A drone's battery pack is held by two sprung latches that the owner pinches together. Design one piece that serves on both sides; 600,000 a year.

Datum: the axis of the shared spring. x runs outward from the pack's middle, y toward the tail, z up.

- The spring is 4 mm across and ends at x 10. A steel rod, 2 mm across, runs through it to x 18.
- The latch shows through a window 11.2 mm along y and 10.9 mm high, in a wall whose outside is near x 23.4. Ribs above and below the window stop it at x 18.6.
- The frame's catch starts at x 25.7. Its forward face is at y -9.6. Forward of it the frame's side wall leans: its inside is near x 26.5 at z -3.5 and x 26.9 at z 3.5.
- Forward of y -5.6 the pack's side wall stands at x 22.8.
- Travel is 1.5 mm.
- The pack pulls rearward with up to 10 N, shared by both latches.
- It sits beside lithium cells, so it must resist flame.

The latch must slide squarely although the pull comes at its front edge. I guide it on the rod: a boss with a 2.12 mm bore overlaps the rod by 8 mm, and the spring bears on the boss's end. The bore runs to x 19.8, which leaves the 1.5 mm of travel and 0.3 mm to spare.

The finger pad is 10.8 x 10.5 mm. A flange 13.5 mm high meets the ribs and keeps the latch in.

A finger 7 mm wide and 1.1 mm thick reaches forward. Its barb overlaps the catch by 0.6 mm, so the travel frees it with 0.9 mm to spare. At 5 N, acting 1.15 mm off the finger's middle, bending is 5.75 N mm / 1.41 mm³ = 4 MPa. The finger meets the pack's wall at the end of its travel.

A barb that ended at x 26.6 would overlap the catch by 0.9 mm, but its lower corner would run into the frame's side wall by just under 0.1 mm. So the barb ends at x 26.3. That clears the wall by 0.2 mm, and by 0.1 mm once the spring has pushed the flange out to the ribs.

PC-ABS V0 meets the flame need. The pad is hollow with 1.1 mm sides, and the mould opens along the spring's axis. Under the finger, the inner half of the mould forms the pad's front face, and there the taper of the other sides would be an undercut of 0.07 mm over 6 mm. So this strip, 7 mm wide, slopes the other way, from y -5.33 under the finger to y -5.27 at x 18.3, where the side is 1.0 mm thick.

The model, in FreeCAD:

```python
"""Battery latch. Drawn about its spring's axis; the barbed finger reaches forward behind the frame's catch."""

import math
import FreeCAD as App
import Part
from FreeCAD import Vector

GAP = 0.1
PACK_HALF = 22.8
LATCH_Y, LATCH_Z, LATCH_X, LATCH_TRAVEL, CATCH_Y = (72.2, 83), (66, 76.5), (18.5, 28.4), 1.5, 68
LATCH_SPRING = dict(wire=0.45, outer=4, active_coils=11, free_length=27, fitted_length=20)
LATCH_ROD = (2, 36)


def tan(degrees):
    return math.tan(math.radians(degrees))


def peg(x, y, z0, z1, d, taper=0):
    """A round pin, d across at z0, that narrows toward z1."""
    base, h = Vector(x, y, z0), z1 - z0
    return Part.makeCone(d / 2, d / 2 - h * tan(taper), h, base) if taper else Part.makeCylinder(d / 2, h, base)


def outline(rectangle, z=0, inset=0):
    """A closed wire round a rectangle (x0, x1, y0, y1, corner radius), moved inward by inset."""
    x0, x1, y0, y1, r = rectangle
    x0, x1, y0, y1 = x0 + inset, x1 - inset, y0 + inset, y1 - inset
    if not r:
        return Part.makePolygon([Vector(x, y, z) for x, y in [(x0, y0), (x1, y0), (x1, y1), (x0, y1), (x0, y0)]])
    r = max(r - inset, 0.3)
    m = r * (1 - math.sqrt(0.5))
    # Start, middle and end of each corner's arc
    arcs = [
        [(x0, y0 + r), (x0 + m, y0 + m), (x0 + r, y0)],
        [(x1 - r, y0), (x1 - m, y0 + m), (x1, y0 + r)],
        [(x1, y1 - r), (x1 - m, y1 - m), (x1 - r, y1)],
        [(x0 + r, y1), (x0 + m, y1 - m), (x0, y1 - r)],
    ]
    arcs = [[Vector(x, y, z) for x, y in arc] for arc in arcs]
    edges = []
    for arc, following in zip(arcs, arcs[1:] + arcs[:1]):
        edges += [Part.Arc(*arc).toShape(), Part.LineSegment(arc[2], following[0]).toShape()]
    return Part.Wire(edges)


def prism(rectangle, z0, z1, taper=0):
    """The outline at z0 drawn to z1, narrowing by the draft angle taper."""
    if not taper:
        return Part.Face(outline(rectangle, z0)).extrude(Vector(0, 0, z1 - z0))
    return Part.makeLoft([outline(rectangle, z0), outline(rectangle, z1, abs(z1 - z0) * tan(taper))], True, True)


def centred(x, y, w, h, r=0):
    return x - w / 2, x + w / 2, y - h / 2, y + h / 2, r


def along_x(shape):
    """Turn x, y, z into y, z, x."""
    return shape.transformed(App.Placement(Vector(0, 0, 0), App.Rotation(Vector(1, 1, 1), 120)).toMatrix())


LATCH_MID = sum(LATCH_Y) / 2, sum(LATCH_Z) / 2

half_y, half_z, catch = (LATCH_Y[1] - LATCH_Y[0]) / 2, (LATCH_Z[1] - LATCH_Z[0]) / 2, CATCH_Y - GAP - LATCH_MID[0]
pad = centred(0, 0, 2 * half_y, 2 * half_z, 1.4)
latch = along_x(Part.makeLoft([outline(pad, LATCH_X[0] - 0.2), outline(pad, LATCH_X[1] - 0.9, 0.1), outline(pad, LATCH_X[1], 0.9)], True, True))
latch = latch.fuse(along_x(prism(centred(0, 0, 2 * half_y - 0.4, 2 * half_z + 3, 1), LATCH_X[0] - 1.2, LATCH_X[0])))
finger = PACK_HALF + LATCH_TRAVEL
# Under the finger the mould's inner half forms the pad's front face, which therefore tapers inward.
latch = latch.cut(along_x(prism((-7, 0.07 - half_y, -3.5, 3.5, 0), finger, 18, -0.6)))
barb = [(finger, -half_y + 1), (finger + 1.1, -half_y + 1), (finger + 1.1, catch), (finger + 2, catch), (finger + 2, catch - 0.6), (finger + 0.8, catch - 3), (finger, catch - 3)]
barb = Part.makePolygon([Vector(x, y, -3.5) for x, y in barb + barb[:1]])
latch = latch.fuse(Part.Face(barb).extrude(Vector(0, 0, 7)))
latch = latch.cut(along_x(prism(centred(0, 0, 2 * half_y - 2.2, 2 * half_z - 2.2, 1), 16, LATCH_X[1] - 1.6, 0.6)))
# The spring's seat slides on a steel rod, which keeps both latches square under a pull.
latch = latch.fuse(along_x(peg(0, 0, LATCH_SPRING["fitted_length"] / 2, LATCH_X[1] - 1.4, 4.2, -0.6)))
latch = latch.cut(along_x(peg(0, 0, 0, LATCH_ROD[1] / 2 + LATCH_TRAVEL + 0.3, LATCH_ROD[0] + 0.12)))

result = latch.removeSplitter()
Part.show(result)
```
